Guard the turning end of a belt on a moving bridge. The hood covers the top, front and rear; a separate end plate, screwed to the bridge, closes the outer end and carries the hood.

From the beam's outer end, its centreline and its top face:
- The idler's fork stands from 1 to 33 mm along the beam, 20 mm to each side, and is 52 mm high.
- The axle's end screws reach 24.1 mm to each side at a height of 38.5 mm.
- The belt leaves inward between heights of 30 and 47 mm; that side stays open.
- A cable chain passes behind, from 32 mm behind the centreline.
- The head's cover comes within 60 mm of the beam's end.
- The end plate meets the hood at 0 mm.

It rides along at up to 40 m/s² and bears only its own weight and a hand's touch. The yearly need is 300.

With no load but its own weight, the hood can be thin: 1 mm steel DC01, laser cut and folded three times. It is then welded to its end plate, ground flush and powder coated blue. At 300 a year a moulded cover wouldn't repay its tool.

It is 36 mm long, so it covers the fork by 3 mm and stays 24 mm short of the head's cover. The top is 64 mm above the beam, 11 mm clear of the fork inside. The rear wall stands 30 mm from the centreline, which leaves 4.9 mm to the axle's screw inside and 2 mm to the cable chain outside. The front slopes outward to 40 mm and then back in, with 8 mm inside radii.

The lower edges end 2 mm above the level of the beam's top. The hood therefore touches nothing but its end plate, and comes off with it to reach the idler.

CAD program (FreeCAD, mm):

```python
"""Left hood."""

import math
import FreeCAD as App
import Part
from FreeCAD import Vector

THIN = 1
UPRIGHT_Y = 9
HOOD_W = 36
HOOD_FRONT = [(-28, 64, 8), (-40, 34, 8), (-34, 2)]


def outline(corners):
    """A face in the (y, z) plane through corners (u, v) or (u, v, radius)."""
    points, runs = [Vector(0, c[0], c[1]) for c in corners], []
    for k, (p, corner) in enumerate(zip(points, corners)):
        if len(corner) > 2 and corner[2]:
            a = (points[k - 1] - p).normalize()
            b = (points[(k + 1) % len(points)] - p).normalize()
            half = math.acos(a.dot(b)) / 2
            back = corner[2] / math.tan(half)
            middle = p + (a + b).normalize() * (corner[2] * (1 / math.sin(half) - 1))
            runs.append((p + a * back, middle, p + b * back))
        else:
            runs.append((p,))
    edges = []
    for run, following in zip(runs, runs[1:] + runs[:1]):
        if len(run) == 3:
            edges.append(Part.Arc(*run).toShape())
        if (following[0] - run[-1]).Length > 1e-6:
            edges.append(Part.LineSegment(run[-1], following[0]).toShape())
    return Part.Face(Part.Wire(edges))


def skins(line, t):
    """Both faces of a strip that lies left of a line; a corner's third number is its inside radius, else one thickness."""
    points, near, far = [Vector(c[0], c[1], 0) for c in line], [], []
    ways = [(b - a).normalize() for a, b in zip(points, points[1:])]
    for p, corner, a, b in zip(points, line, ways[:1] + ways, ways + ways[-1:]):
        q = p + Vector(-a.y - b.y, a.x + b.x, 0) * (t / (1 + a.dot(b)))
        turn = a.cross(b).z
        r = corner[2] if len(corner) > 2 else t
        near.append((p.x, p.y, (r + t * (turn > 0)) * (abs(turn) > 1e-9)))
        far.append((q.x, q.y, (r + t * (turn < 0)) * (abs(turn) > 1e-9)))
    return near, far


def strip(line, t):
    """The section of a bent strip."""
    near, far = skins(line, t)
    return outline(near + far[::-1])


def hood_line(side):
    """The outer face, from the rear edge over the top to the front edge. Side 1 is this hood; -1 is the one at the beam's other end, which has no rear wall."""
    top = HOOD_FRONT[0][1]
    return ([(30, 2), (30, top)] if side > 0 else [(UPRIGHT_Y - 0.5, top)]) + HOOD_FRONT


side = 1

result = strip(hood_line(side), THIN).extrude(Vector(side * HOOD_W, 0, 0))
Part.show(result)
```
